Design the bare circuit board of a palm-sized quadcopter, where every gram counts; 200,000 a year. Positions are x, y in mm from the midpoint of the rotors, with the tail toward +y. Four 1.2 mm screws clamp the board at (±8.2, -17.6) and (±7, 14.2). The shell locates it by 0.7 mm ribs at y = -6.3, which begin at x = ±9.6 and run outward, and by two rib faces 13.5 apart at y = 21.7. It carries a charging socket with 0.7 mm legs at (±1.5, 18.2), a slide switch with 0.8 mm pegs at (±1.5, 22.8), and lamps centred on (±5.3, -20.4) and (±5.1, 19), each with two 0.5 mm legs 2.54 apart along y. The room is 26 mm wide amidships, 17 at y = -22.8, 19 at y = 18 and 16 behind y = 18.8, and ends at y = 24.75. Cell leads, 0.7 mm thick, rise at y = -24.3.

Mass sets the thickness. The outline covers about 910 mm², so 0.6 mm of FR4 weighs 1.0 g, and 1.0 mm would weigh 1.7.

The board is 21 mm wide and runs from y = -22.8, short of the rising cell leads, to 24.6, just inside the tail wall. The front corners are cut back to a 15 mm edge, because the nose narrows there. At the tail a tongue 13 mm wide goes between the two rib faces with 0.25 mm on each side, and carries the switch to the end.

Slots 1.0 mm wide in both long edges take the side ribs, with 0.15 mm on each side, and place the board lengthwise until the screws clamp it. The screw holes are 1.4 mm, which leaves 0.1 mm all round. Socket legs get 1.0 mm holes, switch pegs 0.9 and lamp legs 0.8. Apart from the slots' mouths, the outline's corners are rounded to 1 mm. The blank is routed and drilled on the board line.

CAD program (CadQuery, mm):

```python
"""Control board."""

import cadquery as cq

EYE_X, EYE_Y = 5.3, -20.4
SCREWS = [(8.2, -17.6), (7, 14.2)]
CLEARANCE_D = 1.4
BOARD_THICKNESS = 0.6
BOARD_HALF, BOARD_NOSE_HALF, BOARD_FRONT, BOARD_SHOULDER = 10.5, 7.5, -22.8, 13.5
TONGUE_HALF, TONGUE_ROOT, BOARD_END, BOARD_CORNER = 6.5, 19, 24.6, 1
KEY_Y = -6.3
KEY_X = 9.6
KEY_WIDTH = 1
SWITCH_Y = 22.8
SWITCH_PEGS = 3
JACK_LEG_X, JACK_LEG_Y, JACK_LEG_HOLE, PEG_HOLE = 1.5, 18.2, 1, 0.9
LAMP_PITCH = 2.54
LAMP_LEG_HOLE = 0.8
TAIL_LAMP = (5.1, 19)


def both_sides(*points):
    return [(side * x, y) for x, y in points for side in (1, -1)]


def board_outline():
    """Corners of the board's left half, from the nose to the tail."""
    return [(BOARD_NOSE_HALF, BOARD_FRONT), (BOARD_HALF, BOARD_FRONT + BOARD_HALF - BOARD_NOSE_HALF), (BOARD_HALF, BOARD_SHOULDER),
            (BOARD_HALF - 1.5, TONGUE_ROOT - 1), (TONGUE_HALF, TONGUE_ROOT), (TONGUE_HALF, BOARD_END)]


lamp_legs = [(x, y + dy) for x, y in both_sides((EYE_X, EYE_Y), TAIL_LAMP) for dy in (-LAMP_PITCH / 2, LAMP_PITCH / 2)]

board = (
    cq.Workplane("XY")
    .polyline(board_outline() + [(-x, y) for x, y in board_outline()[::-1]])
    .close()
    .extrude(BOARD_THICKNESS)
    .edges("|Z")
    .fillet(BOARD_CORNER)
    .faces(">Z")
    .workplane(origin=(0, 0, 0))
    .pushPoints(both_sides((BOARD_HALF, KEY_Y)))
    .slot2D(2 * (BOARD_HALF - KEY_X) + KEY_WIDTH, KEY_WIDTH)
    .cutThruAll()
    .pushPoints(both_sides(*SCREWS))
    .hole(CLEARANCE_D)
    .pushPoints(both_sides((JACK_LEG_X, JACK_LEG_Y)))
    .hole(JACK_LEG_HOLE)
    .pushPoints(both_sides((SWITCH_PEGS / 2, SWITCH_Y)))
    .hole(PEG_HOLE)
    .pushPoints(lamp_legs)
    .hole(LAMP_LEG_HOLE)
)

result = board
```
